This is a fixed ornament on a guide robot: a hand resting on the right side of its round body, which helps people see where its front is.
- Datum: floor for heights, middle of the back for angles.
- The body is an ABS shell, 341 mm in radius at height 330 mm, curving inward above on a 900 mm arc.
- A cuff lies behind the hand. Its centre line runs from 115 degrees, height 582 mm, to 94 degrees, height 398 mm; its front edge is 21 mm ahead of that line and it stands 15 mm proud.
- Below, a belt's top edge runs at height 375 mm.
- The hand must look as if it comes out of the cuff, and must stay lower than it.
- It carries no load beyond being touched, and nothing should catch on it.
- Body colour; no visible fixing. Ten a year.

With no load to carry, the hand only needs a good shape and a back that fits the shell. PA12 printed from powder gives both without a tool, and takes sanding and the body's paint.

A mitten outline is enough to read as a hand at a distance, and has no separate fingers to snap off. It is 7 mm thick, about half the cuff's height, and its outer face runs parallel to the body. The outer edge is rounded at 5 mm, so clothes slide over it.

The edge toward the cuff is cut on a straight plane 21.5 mm from the cuff's centre line. That leaves a 0.5 mm gap, which the taller cuff shades. The lower edge ends above the belt.

The hand is bonded over its whole back, with 0.15 mm left for the glue. That avoids both screws and holes in the shell.

The part in CadQuery (millimetres):

```python
"""Right hand."""

import math
import cadquery as cq

BOND = 0.15  # glue line, and play under trim
BARREL_R, WAIST_Z, BARREL_BOTTOM, BARREL_TOP = 341, 330, 83, 599
BARREL_UPPER_ARC, BARREL_LOWER_ARC = 900, 2000
CUFF_ENDS = ((115, 582), (94, 398))
CUFF_RIDGE_D = 23
CUFF_RIDGE_PITCH = 19
HAND_OUTLINE, HAND_H = ((115, 572), (124, 505), (128, 454), (128, 412), (123, 389), (116, 384), (107, 389), (95, 402)), 7
LEAD_IN = 0.5


def cos(degrees):
    return math.cos(math.radians(degrees))


def sin(degrees):
    return math.sin(math.radians(degrees))


def on_arc(centre, radius, z):
    """Radius from the robot's axis, and slope of the normal, where an arc of a profile passes the height z."""
    slope = math.degrees(math.asin((z - centre[1]) / radius))
    return centre[0] + radius * cos(slope), slope


def barrel_at(z, out=0):
    arc = BARREL_UPPER_ARC if z > WAIST_Z else BARREL_LOWER_ARC
    return on_arc((BARREL_R - arc, WAIST_Z), arc + out, z)


def spot(surface, angle, z):
    """A place on a shell's outside: z points out of it, x runs round it, y up it."""
    radius, slope = surface(z)
    return cq.Plane(
        origin=(radius * cos(angle), radius * sin(angle), z),
        xDir=(-sin(angle), cos(angle), 0),
        normal=(cos(slope) * cos(angle), cos(slope) * sin(angle), sin(slope)),
    )


def barrel_body(out=0, bottom=BARREL_BOTTOM, top=BARREL_TOP):
    """The solid barrel, grown by out."""
    low, lower, waist, upper, high = [
        (barrel_at(z, out)[0], z)
        for z in (bottom, (bottom + WAIST_Z) / 2, WAIST_Z, (top + WAIST_Z) / 2, top)
    ]
    return (
        cq.Workplane("XZ")
        .moveTo(*low)
        .threePointArc(lower, waist)
        .threePointArc(upper, high)
        .lineTo(0, top)
        .lineTo(0, bottom)
        .close()
        .revolve(360, (0, 0, 0), (0, 1, 0))
    )


def cuff_frame():
    """The left cuff's place, x along its chord and z out of the barrel."""
    top, bottom = [spot(barrel_at, -angle, z).origin for angle, z in CUFF_ENDS]
    middle = (top + bottom) * 0.5
    along = (top - bottom).normalized()
    out = spot(barrel_at, math.degrees(math.atan2(middle.y, middle.x)), middle.z).zDir
    return cq.Plane(origin=middle, xDir=along, normal=out - along * out.dot(along))


def make_left_hand():
    """A low mitten on the barrel, in front of the cuff."""
    plane = spot(barrel_at, -HAND_OUTLINE[5][0], HAND_OUTLINE[2][1])
    points = [plane.toLocalCoords(spot(barrel_at, -angle, z).origin) for angle, z in HAND_OUTLINE]
    hand = (
        cq.Workplane(plane)
        .workplane(offset=-50)
        .spline([(p.x, p.y) for p in points])
        .close()
        .extrude(80)
        .intersect(barrel_body(HAND_H))
    )
    hand = (
        hand.faces(cq.selectors.DirectionMinMaxSelector(plane.zDir))
        .edges(cq.selectors.LengthNthSelector(-1))
        .fillet(HAND_H - 2)
        .cut(barrel_body(BOND))
    )
    in_front = (
        cq.Workplane(cuff_frame())
        .center(0, (CUFF_RIDGE_PITCH + CUFF_RIDGE_D) / 2 + LEAD_IN)
        .box(600, 300, 600, centered=(True, False, True))
    )
    return hand.intersect(in_front)


result = make_left_hand().mirror("XZ")
```
